Behind the right nostril of a robot dinosaur toy sit an infrared emitter and a phototransistor. Together they notice a hand in front of the face. The part wanted here holds both and fills the nostril.

Datum: the centre of the flat seat inside the snout, on its face.
- The seat is an oval of about 18 by 12 mm. The opening through it is about 14 by 7 mm.
- Both diodes are 3 mm across and 5.2 mm long, with a foot 3.8 mm across and 1 mm high.
- They look forward and slightly outward, 20 degrees from straight ahead. That direction leans 40 degrees from the seat's normal.
- Light must not pass from emitter to phototransistor inside the part.
- Nothing may cover their view.
- Fingers must not push them in.

Annual need: 100,000.

Stray light inside the insert would look like a hand, so the material is opaque black ABS. Injection moulding forms both diode seats in one shot.

Two parallel 3.1 mm bores fix the direction of view. They lie 4.5 mm apart, which leaves at least 0.9 mm of black plastic between them. Both are open in front. Each diode's foot bears on the rear end of its bore, so the diode cannot come out in front. Glue holds it against a finger's push.

The flange, 17.2 by 9.8 mm and 1.3 mm thick, lies against the seat from inside. It is glued there, because a finger's push would otherwise lift it off the seat and take both diodes along. A tapered face rises 1.9 mm into the opening and fills it. The diode tips end 1.1 mm above the seat, just below that face.

The bores lean 40 degrees from the flange's normal. The mould is therefore drawn along the bores, and needs no slides for them. So that the face doesn't lock in it either, the rear end of its top lies 2.45 mm further in than that of its foot. At 1.05 mm, the top edge would overhang the foot along that draw by up to 0.4 mm, just above the flange.

Over the face's height the draw drifts 1.9 x tan 40 = 1.6 mm sideways: 0.9 mm along the nostril and 1.3 mm across it. Carried back along the bores, the top, 10.2 by 3.5 mm, lies midway along the foot, and its lower edge 1.31 + 1.75 = 3.06 mm from the foot's middle. The foot reaches 3.15 mm there. The side nowhere overhangs, and has at least 0.8 degrees of draft. The nostril looks a little deeper at its rear end for it, but the foot, 13.3 by 6.3 mm, still fills the opening.

CAD program (build123d, mm):

```python
"""Right nostril."""

from math import copysign, cos, pi, radians, sin, tan
from build123d import *

DRAFT = 0.6  # tubes round the bores, and recesses for the diodes' feet; the bores are straight
NOSTRIL_SIZE, NOSTRIL_FLANGE, NOSTRIL_FACE = (14, 5.4), 1.3, 1.9
NOSTRIL_SEAT = Location(Plane((-72.5, 235.6, 19), (0.5, 0.866, 0), (-0.5, 0.29, 0.82)))
NOSTRIL_AIM = NOSTRIL_SEAT * Rot(0, 0, 35) * Rot(-40, 0, 0)  # z is the way that the diodes look, 20 degrees from straight ahead
DIODE_TIPS, DIODE_LENGTH, DIODE_FLANGE = [(1.8, 0.6, 1.1), (-3, 0.6, 1.1)], 5.16, 1


def spot(frame, x=0, y=0, z=0):
    """Where a point of that frame lies."""
    return (frame * Pos(x, y, z)).position


def hoop(ring):
    return Wire([Edge.make_spline(ring, periodic=True, parameters=list(range(len(ring) + 1)))])


def dome(rings, ruled=False):
    """A solid lofted through closed rings, of which the first and the last are flat."""
    return Solid.make_loft([hoop(ring) for ring in rings], ruled)


def level(outline, z):
    return [Vector(p[0], p[1], z) for p in outline]


def cone(x, y, d, z0, z1, draft=DRAFT):
    """Round, d across at z0, and wider toward z1 by the draft (narrower if that is negative)."""
    far = d / 2 + abs(z1 - z0) * tan(radians(draft))
    base = Plane((x, y, z0), (1, 0, 0), (0, 0, copysign(1, z1 - z0)))
    return Solid.make_cone(d / 2, far, abs(z1 - z0), base) if draft else Solid.make_cylinder(d / 2, abs(z1 - z0), base)


def oval(length, width, count=24):
    return [(length / 2 * cos(2 * pi * k / count), width / 2 * sin(2 * pi * k / count)) for k in range(count)]


def diode_places():
    """Emitter and phototransistor of the left nostril."""
    return [Pos(spot(NOSTRIL_AIM.inverse() * NOSTRIL_SEAT, *tip)) * Pos(0, 0, -DIODE_LENGTH) for tip in DIODE_TIPS]


def make_left_nostril():
    """Opaque, with z along its two open bores; the origin is the centre of the seat's face."""
    length, width = NOSTRIL_SIZE
    seat = NOSTRIL_AIM.inverse() * NOSTRIL_SEAT
    face = dome([level(oval(length - 0.7, width + 0.9), 0), level([(x - 0.9, y) for x, y in oval(length - 3.8, width - 1.9)], NOSTRIL_FACE)], True)  # short at the top of its rear end, so that it nowhere overhangs along the bores
    seats = [spot(place, 0, 0, DIODE_FLANGE) for place in diode_places()]
    with BuildPart() as nostril:
        add([cone(p.X, p.Y, 5.2, p.Z, p.Z + 5) for p in seats])
        split(bisect_by=Plane(seat), keep=Keep.BOTTOM)
        with BuildSketch(Plane(seat)):
            Ellipse(length / 2 + 1.6, width / 2 + 2.2)
        extrude(amount=NOSTRIL_FLANGE / Plane(seat).z_dir.Z, dir=(0, 0, -1))
        add(seat * face)
        add([cone(p.X, p.Y, 3.1, p.Z, p.Z + 9, 0) + cone(p.X, p.Y, 4, p.Z, p.Z - 4, 0) for p in seats], mode=Mode.SUBTRACT)  # for 3 mm diodes
    return nostril.part


result = make_left_nostril().mirror(Plane.XZ)
```
